A child from three years pushes a doll stroller by two of these, one on each handle tube. The tube is 11 mm across plus a thin paint coat and slopes up and back at 42 degrees. A 4 mm cross rivet, 18.5 mm from its end and 489 mm above the floor, is the datum. The hand should be 480 to 600 mm above the floor. The grip takes 20 N downward and must stay on under a 90 N pull along the tube. It is a cheap toy, used indoors and out, and 200,000 grips are needed a year.

The hand needs a hold above a tube that slopes away, so the grip is a hook that rises 53 mm above the rivet and reaches 68 mm forward. That puts the hand at about 512 to 542 mm. Three low ridges on the underside, 17 mm apart, give each small finger its place.

It is moulded in PP. A solid hook 14 mm wide would cool slowly and sink, so side pockets leave an I section with a 2 mm web and rims. The mould halves form these, and one slide forms the tube's socket.

The socket is 37 mm deep, so the tube cannot rock much. It is 11.4 mm wide at its floor and opens by 0.5 degrees a side for the slide. The rivet holds the pull: 90 N on two walls of 2.1 mm is about 5 MPa. A raised ring guards each end of the rivet.

The part in CadQuery (millimetres):

```python
"""Grip. The rivet at the origin, x forward and y up; the hook is an I section with a scalloped underside."""

from math import cos, radians, sin, tan
import cadquery as cq

HOLE = 4.2
HANDLE_SLOPE = 42
WALL, DRAFT, CORE_DRAFT = 2, 1, 0.5
CHEEK = 8
SOCKET = 5.7
RING, RING_BORE, RING_HIGH = 12, 8.6, 1  # guard ring round a rivet head
GRIP_HALF, GRIP_MOUTH, GRIP_FLOOR, THROAT_R, GRIP_RIB = 7, 18, 19, 17, 15
GRIP_HEEL, GRIP_BACK = (-20, 8.5), [(-83, 17), (-16, 55), (-20, 135), 3, (-60, 26), (-180, 4)]
GRIP_SCALLOPS = [(78, 14), (-38, 2.5), (50, 18.5), (-38, 2.5), (44, 21), (-24, 2.5), (30, 35)]


def step(length, heading):
    return cq.Vector(length * cos(radians(heading)), length * sin(radians(heading)))


def route(start, heading, moves):
    """A line of straights (length) and bends (angle, radius)."""
    at = cq.Vector(*start)
    line = cq.Workplane("XY").moveTo(*start)
    for move in moves:
        if isinstance(move, tuple):
            angle, radius = move
            middle = at + step(2 * radius * sin(radians(abs(angle) / 4)), heading + angle / 4)
            at = at + step(2 * radius * sin(radians(abs(angle) / 2)), heading + angle / 2)
            line = line.threePointArc(middle, at)
            heading += angle
        else:
            at = at + step(move, heading)
            line = line.lineTo(at.x, at.y)
    return line


def drafted(outline, high, angle=DRAFT):
    """An outline drawn up or down along z, narrowing by the draft."""
    narrowed = outline.offset2D(-abs(high) * tan(radians(angle)))[0]
    return cq.Solid.makeLoft([outline, narrowed.moved(cq.Location((0, 0, high)))], True)


def rivet_seats(*points, ring=RING):
    """Bosses on a cheek, each with a ring that guards the rivet's head."""
    seats = (
        cq.Workplane("XY", origin=(0, 0, CHEEK / 2))
        .pushPoints(points)
        .circle(ring / 2)
        .extrude(CHEEK / 2 + RING_HIGH, taper=DRAFT)
    )
    bores = cq.Workplane("XY", origin=(0, 0, CHEEK)).pushPoints(points).circle(RING_BORE / 2).extrude(RING_HIGH)
    return seats.cut(bores)


def socket(bottom):
    """The room for a tube's end, opening along the plane's normal."""
    return cq.Solid.makeCone(SOCKET, SOCKET + 80 * tan(radians(CORE_DRAFT)), 80, bottom.origin, bottom.zDir)


GRIP_AXIS = cq.Plane(origin=(0, 0, 0), xDir=(0, 0, 1), normal=step(1, -HANDLE_SLOPE))


def grip_socket():
    return socket(cq.Workplane(GRIP_AXIS).workplane(offset=-GRIP_FLOOR).plane)


def along(part):
    """Turns a part from the x axis to the handle's slope."""
    return part.rotate((0, 0, 0), (0, 0, 1), -HANDLE_SLOPE)


hook = route(GRIP_HEEL, 125, GRIP_BACK + GRIP_SCALLOPS).tangentArcPoint(GRIP_HEEL, relative=False).close().val()

pocket_deep = CHEEK - WALL / 2
rib_foot = 0.75 + pocket_deep * tan(radians(DRAFT))
rib = (
    cq.Workplane("YZ")
    .polyline([
        (GRIP_RIB - 0.75, CHEEK),
        (GRIP_RIB + 0.75, CHEEK),
        (GRIP_RIB + rib_foot, WALL / 2),
        (GRIP_RIB - rib_foot, WALL / 2),
    ])
    .close()
    .extrude(50, both=True)
)
pocket_outline = hook.offset2D(-WALL)[0].moved(cq.Location((0, 0, CHEEK)))
hollow = cq.Workplane(obj=drafted(pocket_outline, -pocket_deep)).cut(along(rib))

neck = (
    cq.Workplane("YZ")
    .moveTo(CHEEK - 15, 0)
    .slot2D(30, 2 * GRIP_HALF - 1)
    .revolve(104, (CHEEK + THROAT_R, 0), (CHEEK + THROAT_R, -1))
    .intersect(
        cq.Workplane("XY")
        .box(GRIP_FLOOR + WALL + 0.5, 60, 20, centered=(False, False, True))
        .translate((-(GRIP_FLOOR + WALL + 0.5), 0, 0))
    )
)

relief = (  # cores out the neck from the far side
    cq.Sketch()
    .push([(0.5 - GRIP_FLOOR / 2, SOCKET + WALL + THROAT_R / 2)])
    .rect(GRIP_FLOOR, THROAT_R)
    .reset()
    .push([(0, CHEEK + THROAT_R)])
    .circle(THROAT_R + 3, mode="s")
    .reset()
    .vertices()
    .fillet(0.7)
    .reset()
)
relief_outline = relief.faces().vals()[0].outerWire().moved(cq.Location((0, 0, -CHEEK)))

handle = cq.Solid.makeCone(
    GRIP_HALF + 0.3,
    CHEEK + 0.2,
    GRIP_MOUTH + GRIP_FLOOR + WALL,
    step(-(GRIP_FLOOR + WALL), -HANDLE_SLOPE),
    GRIP_AXIS.zDir,
)

grip = (
    cq.Workplane(obj=drafted(hook, GRIP_HALF))
    .faces(">Z")
    .edges()
    .fillet(0.8)
    .union(rivet_seats((0, 0)))
)
grip = (
    grip.union(grip.mirror("XY"))
    .union(cq.Workplane(obj=handle))
    .union(along(neck))
    .cut(hollow)
    .cut(hollow.mirror("XY"))
    .cut(cq.Workplane(obj=grip_socket()))
    .cut(along(cq.Workplane(obj=drafted(relief_outline, 1.5 * CHEEK))))
    .cut(cq.Workplane("XY").circle(HOLE / 2).extrude(2 * CHEEK, both=True))
)

result = grip
```
